In our gripper, each jaw carrier swings on a 16 mm pin between two side plates. Something has to keep the carrier in the middle.

The plates' inner faces are 84 mm apart. The carrier is 40 mm thick, with bronze bushes of 20 mm outside diameter flush with both its faces. It swings through about 25° at each grip and must not bind. On one side a moving link comes within 16.8 mm of the pin's axis.

Side thrust is about 300 N when the arm swings with a 20 kg casting. Hot, dirty surroundings; grease on the pin. Each gripper has two pivots, with a gap to fill on either side of each carrier, so we need 1,200 a year.

Each side has (84 − 40)/2 = 22 mm to fill. The spacer is 21.8 mm long, so the carrier keeps 0.2 mm of play on each side and swings freely.

It is a plain ring, 25 mm outside. That covers the end of the 20 mm bush and bears on the carrier round it too, yet stays 4.3 mm clear of the link's nearest pass. The bore is 16.5 mm: loose on the pin, so it slips on during assembly and never clamps.

The thrust is small, at 300/212 = 1.4 MPa on the ring's face inside its chamfers. Any steel would carry it. C45 wears better than mild steel against the carrier and turns well.

The ring is turned and parted off from bar, with 0.5 mm chamfers at both ends of bore and outside. Blackening is enough protection next to greased parts.

CAD program (FreeCAD, mm):

```python
"""Pivot spacer."""

import FreeCAD as App
import Part
from FreeCAD import Vector

FRAME_Y = 42
PIVOT_D = 16
CARRIER_T = 40

length = FRAME_Y - CARRIER_T / 2 - 0.2
lead = 0.5

outside = Part.makeCylinder(25 / 2, length)
inside = Part.makeCylinder((PIVOT_D + 0.5) / 2, length + 2, Vector(0, 0, -1))
piece = outside.cut(inside)

# a chamfer at both ends, outside and in the bore
rims = [e for e in piece.Edges if isinstance(e.Curve, Part.Circle)]
result = piece.makeChamfer(lead, rims)
Part.show(result)
```
